Design the cross piece from which the sweeper's rear axle hangs. The axle pivots on one ball, held in a steel fork under your part.

Take the ball's centre as datum. The fork's flat back lies 35 mm above it, 76 mm wide and 44 mm long fore and aft. A steel wall stands 28 mm ahead of the ball. Steel side plates stand 209 mm to the left and right; over the first 60 mm behind the wall they reach down to 33 mm above the ball. A sliding tray passes 75 mm above the ball. An eye plate for a radius rod also hangs from your part, about 166 mm to the right.

Loads at the ball: 1,200 N vertical and 2,000 N fore and aft. The eye plate takes 1,300 N. Road spray reaches it. 100 a year.

Between fork and tray there are 40 mm of height, and the ball hangs well below, so fore-and-aft loads twist the part as well as bend it. A closed tube resists both.

I use 31.75 × 50.8 × 3.2 mm mild steel tube, laid flat. It stands 31.75 mm high, which leaves 8 mm under the tray. Its 50.8 mm width starts at the wall and covers the length of the fork's back. Sawn square at 418 mm, it fills the space between the side plates and can be welded to them and to the wall.

Taken as a free beam without help from the wall, it sees 1,200 × 418 / 4 / 4,540 = 28 MPa from the vertical load and 2,000 × 418 / 4 / 6,050 = 35 MPa from the other. The eye plate, near one end, adds about 5 MPa at the middle. Together that is 68 MPa against 235. The loads act 51 mm below the tube's middle and twist it most between the eye plate and the near side plate: (2,000 / 2 + 1,300 × 375 / 418) × 51 / (2 × 1,360 × 3.2) = 13 MPa of shear, against about 135. It needs no holes. Spray would rust bare steel, so it is painted with the frame once its ends are welded shut.

CAD program (build123d, mm):

```python
"""Axle bearer."""

"""A sawn length along z, which runs to the left; x is up and y forward. The origin is the tube's middle, 50.9 mm above the ball's centre and 2.6 mm ahead of it. Holes are (diameter, z, way): "x" or "y" right through, or "+x", "-x", "+y", "-y" through that wall only."""

from build123d import *

def rod(d, start, way, length):
    return Solid.make_cylinder(d / 2, length, Plane(start, z_dir=way))


RAIL = (31.75, 50.8, 3.2)
HOPPER_GUIDE = 209


def tube_corner(wall):
    return wall + 0.8


def tube_section(size):
    w, h, wall = size
    with BuildSketch() as section:
        RectangleRounded(w, h, tube_corner(wall))
        RectangleRounded(w - 2 * wall, h - 2 * wall, tube_corner(wall) - wall, mode=Mode.SUBTRACT)
    return section.sketch


section = tube_section(RAIL)
start = -HOPPER_GUIDE
end = HOPPER_GUIDE
holes = ()

with BuildPart() as piece:
    extrude(Plane.XY.offset(start) * section, end - start, dir=(0, 0, 1))
    for d, z, way in holes:
        axis = Vector(way[-1] == "x", way[-1] == "y", 0) * (-1 if way[0] == "-" else 1)
        add(rod(d, Vector(0, 0, z) - axis * (50 if len(way) == 1 else 0), axis, 100), mode=Mode.SUBTRACT)

result = piece.part
```
